We need 30,000 upper covers a year for a hobby servo that hangs in a 24 x 12 mm opening by grommets (4.2 neck, 2 groove) pushed in from the ends, 28.4 apart, with the mounting face at z = 16.8 above the servo's underside. From a 23.5 x 11.5 joint at z = 14.5, where a 21.8 x 9.8 rim, cut back 1.9 square at its corners, enters to 15.6, it encloses wheels at x = -5.9 from the middle (9.6 across at z = 16 to 16.9, 9.2 up to 23.85) and at x = -0.2 (9.54 up to 15.9, 8.82 up to 19, a 3.64 pinion up to 23.95), and holds a 7 x 2 bearing at x = -5.9, z = 24.5, and the top of a 1 mm pin at x = -0.2, ending at 25.9. The output takes 60 N sideways at z = 29.5, its horn's 6.2 hub turns from z = 27.3 up, its 2 mm wide peg (radius 3.65 to 4.6, top at 24.55) must stop 90 degrees either side of -x, and 1.2 screws reach z = 19 at x = ±10.35, y = ±4.35.

The cover follows the gears: a low box over the motor end and a tower over the output. PA6-GF30 is moulded with walls of about 0.8 mm. The tower's bore starts 10 mm across at the joint and narrows by half a degree a side, so one core draws straight out and still clears the 9.6 wheel by about 0.18.

The bearing sits in a collar 8.6 across, in a 6.96 seat with eight crush ribs that grip even when the moulding comes out large. The pin's hole is 1.02, a slip fit, so the cover can be lowered over it. Two posts hang down to z = 24.05 and overlap the peg by 0.5.

The lugs are 2 mm thick to suit the grommets' groove, and their 4.2 holes open to the tips through 2.5 mm slots. Pilot holes of 1 mm let the screws form their own thread over about 4 mm.

The part in build123d (millimetres):

```python
"""Top cover."""

from build123d import *

LENGTH, WIDTH, HEIGHT = 23.5, 11.5, 27
WALL, INSIDE_R = 0.8, 0.25
CORNER_R = 0.6
EDGE_R = 0.4
DRAFT = 0.5
SHORT_DRAFT = 1
UPPER_SEAM = 14.5
LABEL_DECK = 21
TOWER_TOP = 25.5
PIN_BOSS_TOP = 26.8
TOWER_D, LOBE_D, WAIST_R, COLLAR_D, PIN_BOSS_D = 11.6, 7.2, 0.3, 8.6, 3.4  # the side walls run up flat into the tower
COLLAR_HOLE_D = 5.6
LUG_Z, LUG_T, LUG_SPAN, LUG_ROOT_W, LUG_TIP_W, LUG_R = 16.8, 2, 32.7, 11.3, 10.6, 1.5
LUG_PITCH, LUG_HOLE_D, LUG_SLOT_W = 28.4, 4.2, 2.5
SCREW_INSET = 1.4
PILOT_BOSS_R = 1.3
SCREW_PILOT_D = 1
SCREW_PILOT_TOP = 19.7
LEAD_IN = 0.3
END_ROOM = 0.2
OUTPUT_X = -5.9
CENTRES = 5.7
PIN_X = OUTPUT_X + CENTRES
PIN_D = 1
PIN_L = 12
PIN_Z = 13.9
PIN_SEAT_D, PIN_SEAT_UNDER = 2.4, 24.1  # boss round the pin's upper end
PIN_GAP = 0.02
BEARING_D = 7
BEARING_W = 2
BEARING_Z = 24.5
SEAT_GRIP = 0.04  # interference of the outer ring in the cover
SEAT_RIBS, SEAT_RIB_R, SEAT_RIB_GRIP = 8, 0.5, 0.1  # crush ribs, which still grip in a seat at its upper limit
PEG_W = 2
POST_W, POST_UNDER, POST_INNER_R = 1.3, 24.05, 3.6  # the peg meets a post 90 degrees from neutral
CASE_SCREW = (1.2, 18, 2, 0.7, 0.35)
SCREW_PLACES = [(sx * (LENGTH / 2 - SCREW_INSET), sy * (WIDTH / 2 - SCREW_INSET)) for sx in (-1, 1) for sy in (-1, 1)]
ON_BASE = (Align.CENTER, Align.CENTER, Align.MIN)


def level(z):
    return Plane.XY.offset(z)


def underside(z):
    """A sketch plane that looks down."""
    return Plane((0, 0, z), x_dir=(1, 0, 0), z_dir=(0, 0, -1))


def corner_patches(radius):
    """The four corners of the footprint, each rounded about its screw."""
    with BuildSketch(mode=Mode.PRIVATE) as patches:
        with GridLocations(LENGTH, WIDTH, 2, 2):
            RectangleRounded(2 * (SCREW_INSET + radius), 2 * (SCREW_INSET + radius), radius)
    return patches.sketch


def room_outline(boss_radius, gap=0):
    """The inside of the case at a seam, between the four screw bosses."""
    bosses = corner_patches(boss_radius + gap)
    with BuildSketch(mode=Mode.PRIVATE) as room:
        Rectangle(LENGTH - 2 * (WALL + gap), WIDTH - 2 * (WALL + gap))
        add(bosses, mode=Mode.SUBTRACT)
    return room.sketch


def tower_outline(wall=0):
    """The tower over the output gear and the lobe over the last pinion; with a wall, the room inside them."""
    with BuildSketch(mode=Mode.PRIVATE) as tower:
        for x, d in ((OUTPUT_X, TOWER_D), (PIN_X, LOBE_D)):
            with Locations((x, 0)):
                Circle(d / 2 - wall)
        fillet(tower.vertices().filter_by(lambda v: abs(v.Y) > WALL), WAIST_R + wall)
    return tower.sketch


def drafted(outline, start, end, angle=DRAFT):
    """An outline drawn from one height to another, narrowing as it goes."""
    with BuildPart(mode=Mode.PRIVATE) as prism:
        extrude(level(start) * outline, amount=abs(end - start), dir=(0, 0, end - start))
        draft(prism.faces().filter_by(lambda f: abs(f.normal_at().Z) < 0.5), level(start), angle if end > start else -angle)
    return prism.part


def hollow(outline, mouth, floor):
    """A drafted pocket with its floor rounded into its walls."""
    with BuildPart(mode=Mode.PRIVATE) as pocket:
        add(drafted(outline, mouth, floor))
        fillet(pocket.edges().group_by(Axis.Z)[-1 if floor > mouth else 0], INSIDE_R)
    return pocket.part


def rims(part, z, diameter):
    """The circular edges of one diameter at one height."""
    return part.edges().filter_by(GeomType.CIRCLE).filter_by(lambda e: abs(e.center().Z - z) < 1e-3 and abs(2 * e.radius - diameter) < 1e-3)


ceiling, tower_ceiling = LABEL_DECK - WALL, TOWER_TOP - WALL
with BuildPart() as tower:
    add(drafted(tower_outline(), ceiling, TOWER_TOP))
    fillet(tower.edges().group_by(Axis.Z)[-1], EDGE_R)
    with BuildSketch(level(LUG_Z)):
        Rectangle(2 * LENGTH, WIDTH)
    extrude(amount=HEIGHT - LUG_Z, taper=DRAFT, mode=Mode.INTERSECT)
room, tower_room = hollow(room_outline(PILOT_BOSS_R), UPPER_SEAM, ceiling), hollow(tower_outline(WALL), UPPER_SEAM, tower_ceiling)
with BuildPart() as cover:
    # box, drafted both ways from the underside of the lugs
    for plane, height in ((level(LUG_Z), LABEL_DECK - LUG_Z), (underside(LUG_Z), LUG_Z - UPPER_SEAM)):
        with BuildSketch(plane):
            RectangleRounded(LENGTH, WIDTH, CORNER_R)
        extrude(amount=height, taper=DRAFT)
    fillet(cover.edges().group_by(Axis.Z)[-1], EDGE_R)
    # gear tower, pin boss and bearing collar
    add(tower.part)
    for x, d, top in ((PIN_X, PIN_BOSS_D, PIN_BOSS_TOP), (OUTPUT_X, COLLAR_D, HEIGHT)):
        with BuildSketch(level(tower_ceiling)):
            with Locations((x, 0)):
                Circle(d / 2)
        extrude(amount=top - tower_ceiling, taper=SHORT_DRAFT)
        fillet(cover.edges().group_by(Axis.Z)[-1], EDGE_R)
    # mounting lugs with their open holes
    with BuildSketch(mode=Mode.PRIVATE) as lugs:
        side = [(LUG_SPAN / 2, LUG_TIP_W / 2), (LENGTH / 2 - WALL, LUG_ROOT_W / 2), (WALL - LENGTH / 2, LUG_ROOT_W / 2), (-LUG_SPAN / 2, LUG_TIP_W / 2)]
        Polygon(*side, *[(-x, -y) for x, y in side], align=None)
        fillet(lugs.vertices().filter_by(lambda v: abs(v.X) > LENGTH / 2), LUG_R)
    add(drafted(lugs.sketch, LUG_Z, LUG_Z + LUG_T, SHORT_DRAFT))
    with BuildSketch(level(LUG_Z)):
        with GridLocations(LUG_PITCH, 0, 2, 1):
            Circle(LUG_HOLE_D / 2)
        with GridLocations(LUG_SPAN, 0, 2, 1):
            Rectangle(LUG_SPAN - LUG_PITCH, LUG_SLOT_W)
    extrude(amount=LUG_T, mode=Mode.SUBTRACT)
    # gear room; the tower's bore runs down to the seam in one draft and clears the two wheels on the output axis
    add(room, mode=Mode.SUBTRACT)
    add(tower_room, mode=Mode.SUBTRACT)
    # two stop posts for the output gear's peg, and the upper seat of the gear pin
    with BuildSketch(level(POST_UNDER)):
        with Locations((OUTPUT_X, 0)):
            Circle((TOWER_D - WALL) / 2)
            Circle(POST_INNER_R, mode=Mode.SUBTRACT)
        with Locations((OUTPUT_X + (PEG_W + POST_W) / 2, 0)):
            Rectangle(POST_W, WIDTH, mode=Mode.INTERSECT)
    extrude(amount=tower_ceiling - POST_UNDER)
    with Locations((PIN_X, 0, PIN_SEAT_UNDER)):
        Cylinder(PIN_SEAT_D / 2, tower_ceiling - PIN_SEAT_UNDER, align=ON_BASE)
        Cylinder((PIN_D + PIN_GAP) / 2, PIN_Z + PIN_L + END_ROOM - PIN_SEAT_UNDER, align=ON_BASE, mode=Mode.SUBTRACT)
    chamfer(rims(cover, PIN_SEAT_UNDER, PIN_D + PIN_GAP), LEAD_IN)
    # seat for the MR74 bearing
    with BuildSketch(Plane((OUTPUT_X, 0, tower_ceiling))):
        Circle((BEARING_D - SEAT_GRIP) / 2)
        with PolarLocations((BEARING_D - SEAT_RIB_GRIP) / 2 + SEAT_RIB_R, SEAT_RIBS, 180 / SEAT_RIBS):
            Circle(SEAT_RIB_R, mode=Mode.SUBTRACT)
    extrude(amount=BEARING_Z + BEARING_W - tower_ceiling, mode=Mode.SUBTRACT)
    with Locations((OUTPUT_X, 0, tower_ceiling)):
        Cone(POST_INNER_R, BEARING_D / 2 - SEAT_RIB_GRIP, LEAD_IN, align=ON_BASE, mode=Mode.SUBTRACT)
        Cylinder(COLLAR_HOLE_D / 2, HEIGHT, align=ON_BASE, mode=Mode.SUBTRACT)
    # pilot holes for the case screws
    with Locations(*[(x, y, UPPER_SEAM) for x, y in SCREW_PLACES]):
        Cylinder(SCREW_PILOT_D / 2, SCREW_PILOT_TOP - UPPER_SEAM, align=ON_BASE, mode=Mode.SUBTRACT)
        Cone(CASE_SCREW[0] / 2, SCREW_PILOT_D / 2, LEAD_IN, align=ON_BASE, mode=Mode.SUBTRACT)

result = cover.part
```
